One of these contacts sits at each end of a battery bay in a toy and connects a stack of three LR44 cells, 15.0 to 16.2 mm long in a bay of 18.2 mm, to a soldered lead carrying peaks of 45 mA; 400,000 are needed a year. From the cells' axis, a groove 14 mm wide, which takes up the last 0.4 mm of the bay's length, runs down the end wall from the door, 6 mm away, to a floor 1.5 mm beyond the axis, and from there a slot 7.5 mm wide goes on through the bay's bottom, whose outer face is 7 mm from the axis. The contact must press on the minus pole's flat, only 3.8 mm across, and stay put while cells are changed.

Nickel-plated spring steel, 0.15 mm thick, is stamped and bent in a progressive die. One blank gives frame, spring and solder tab.

The frame's wings span 13.7 mm and slide down the groove until they stand on its floor. The door covers them with 0.15 mm to spare. A 2.4 mm tab passes through the bottom slot and is bent by 60° under the bay after fitting, which locks the contact. Its 0.8 mm eye stays clear of the plastic for the soldering iron.

The tongue is cut out of the frame, 4.2 mm wide and 7.3 mm long, about 6 mm of it up to the crest, and leans in at 8° with the longest cells. Its tip is bent back, so that cells slide over a smooth crest. The crest touches about 1.6 mm off the axis, inside the flat's 1.9 mm radius.

A tongue bent to only 8° would not press on the longest stack at all and would miss the shortest by 0.6 mm at each end. The die therefore bends it to 20°, and the program draws it so, as it stands in the empty bay. This brings the free crest 6 × (sin 20° − sin 8°) = 1.2 mm further in; the shortest stack still takes up 0.6 mm of that.

Tongue and frame both flex. I expect about 1.3 N on the longest stack and 0.6 N on the shortest, which has to be tested.

The part in CadQuery (millimetres):

```python
"""Cell contact. A sprung cell contact. Once it is fitted, its tab is bent under the bay's floor, with the eye left clear of the plastic for the iron. The tongue is drawn free, at 20°, as it stands in the empty bay; the longest cells press it back to 8°."""

from math import cos, radians, sin, sqrt
import cadquery as cq

CELL_H = 5.4
CELL_COUNT = 3
BAY_D = 12
BAY_L = 18.2
BAY_WALL = 1
CONTACT_T, CONTACT_W, CONTACT_Y, CONTACT_TAB_W, CONTACT_TAB_L, CONTACT_HOLE_D = 0.15, 7.2, (-5.7, 5.85), 2.4, 5, 0.8  # y from the cells' axis
WING_SPAN = 13.7
WING_Y = -1.5
CONTACT_SLOT = 0.4
TAB_ANGLE = 60
TONGUE_W, TONGUE_ROOT, TONGUE_ANGLE, TONGUE_CREST, TONGUE_TIP, TONGUE_SLOT, CONTACT_BEND_R = 4.2, 4.6, 8, 25, 0.8, 0.4, 0.8  # the crest bears on the 3.8 mm flat of an LR44's pole (IEC 60086-2)
TONGUE_FREE = 12  # degrees by which the free tongue leans in beyond TONGUE_ANGLE, to which the longest cells press it: 1.2 mm of preload
TONGUE_RISE = (BAY_L - CELL_COUNT * CELL_H) / 2 - CONTACT_T
TONGUE_L = (TONGUE_RISE - (2 * CONTACT_BEND_R + CONTACT_T) * (1 - cos(radians(TONGUE_ANGLE)))) / sin(radians(TONGUE_ANGLE))
ROOT_BEND_L, CREST_BEND_L, TAB_BEND_L = (radians(angle) * (CONTACT_BEND_R + CONTACT_T / 2) for angle in (TONGUE_ANGLE, TONGUE_CREST, TAB_ANGLE))


def flipped(points):
    return tuple((-p[0], *p[1:]) for p in points)


def whole(points):
    """A symmetric outline from its half at positive x."""
    return (*points, *flipped([p for p in points if p[0]])[::-1])


def contact_outline():
    """The blank, with its solder tab and its wings: x, y and the radius of each corner."""
    (low, high), tab, foot, wing = CONTACT_Y, CONTACT_TAB_W / 2, CONTACT_W / 2, WING_SPAN / 2
    return whole(((tab, low - CONTACT_TAB_L, 0.6), (tab, low, 0.3), (foot, low, 0.5), (foot, WING_Y, 0.3), (wing, WING_Y, 0.3), (wing, high, 0.5)))


def tongue_end():
    """Where the tongue ends before it is bent."""
    return TONGUE_ROOT - ROOT_BEND_L - TONGUE_L - CREST_BEND_L - TONGUE_TIP


def tab_knee():
    """A point on the axis, along x, about which the tab is bent round the edge of its slot."""
    y = sqrt(CONTACT_BEND_R ** 2 - (CONTACT_BEND_R + CONTACT_T - CONTACT_SLOT) ** 2) - BAY_D / 2 - BAY_WALL
    return 0, y, CONTACT_BEND_R + CONTACT_T


def tab_eye():
    return 0, CONTACT_Y[0] - CONTACT_TAB_L + CONTACT_TAB_W / 2


fitted = True

free, mid = TONGUE_ANGLE + TONGUE_FREE, CONTACT_BEND_R + CONTACT_T / 2
a = radians(free)


def tongue_side(side):
    """The y and z of the points along one side of the free tongue, from its root to its tip, at a distance from its middle line."""
    def on_bend(centre, r, lean):
        return centre[0] - r * sin(lean), centre[1] - r * cos(lean)

    leaf = TONGUE_L - radians(TONGUE_FREE) * mid  # the root's longer bend is taken from the leaf
    root = (TONGUE_ROOT, CONTACT_BEND_R + CONTACT_T)
    crest = (root[0] - leaf * cos(a) - 2 * mid * sin(a), root[1] + leaf * sin(a) - 2 * mid * cos(a))
    end = a - radians(TONGUE_CREST)
    points = [on_bend(root, mid - side, lean) for lean in (0, a / 2, a)]
    points += [on_bend(crest, -mid - side, lean) for lean in (a, (a + end) / 2, end)]
    y, z = points[-1]
    return (*points, (y - TONGUE_TIP * cos(end), z + TONGUE_TIP * sin(end)))


corners = contact_outline()
contact = cq.Workplane("XY").polyline([corner[:2] for corner in corners]).close().extrude(CONTACT_T)
for x, y, r in corners:
    contact = contact.edges("|Z").edges(cq.selectors.NearestToPointSelector((x, y, CONTACT_T / 2))).fillet(r)

window_l = TONGUE_ROOT - tongue_end() + TONGUE_SLOT
contact = contact.cut(
    cq.Workplane("XY")
    .moveTo(0, TONGUE_ROOT - window_l / 2)
    .rect(TONGUE_W + 2 * TONGUE_SLOT, window_l)
    .extrude(CONTACT_T)
)
contact = contact.cut(cq.Workplane("XY").moveTo(*tab_eye()).circle(CONTACT_HOLE_D / 2).extrude(CONTACT_T))

under, over = tongue_side(-CONTACT_T / 2), tongue_side(CONTACT_T / 2)
tongue = (
    cq.Workplane("YZ")
    .moveTo(*under[0])
    .threePointArc(under[1], under[2])
    .lineTo(*under[3])
    .threePointArc(under[4], under[5])
    .lineTo(*under[6])
    .lineTo(*over[6])
    .lineTo(*over[5])
    .threePointArc(over[4], over[3])
    .lineTo(*over[2])
    .threePointArc(over[1], over[0])
    .close()
    .extrude(TONGUE_W / 2, both=True)
)
contact = contact.union(tongue)

if fitted:
    knee = tab_knee()
    beyond = cq.Workplane("XZ", origin=(0, knee[1], 0)).rect(WING_SPAN, WING_SPAN).extrude(WING_SPAN)
    tip = contact.intersect(beyond.translate((0, -TAB_BEND_L, 0)))
    bend = (
        cq.Workplane("XZ", origin=(0, knee[1], 0))
        .moveTo(0, CONTACT_T / 2)
        .rect(CONTACT_TAB_W, CONTACT_T)
        .revolve(TAB_ANGLE, (0, knee[2], 0), (-1, knee[2], 0))
    )
    contact = (
        contact.cut(beyond)
        .union(bend)
        .union(tip.translate((0, TAB_BEND_L, 0)).rotate(knee, (-1, knee[1], knee[2]), TAB_ANGLE))
    )

result = contact
```
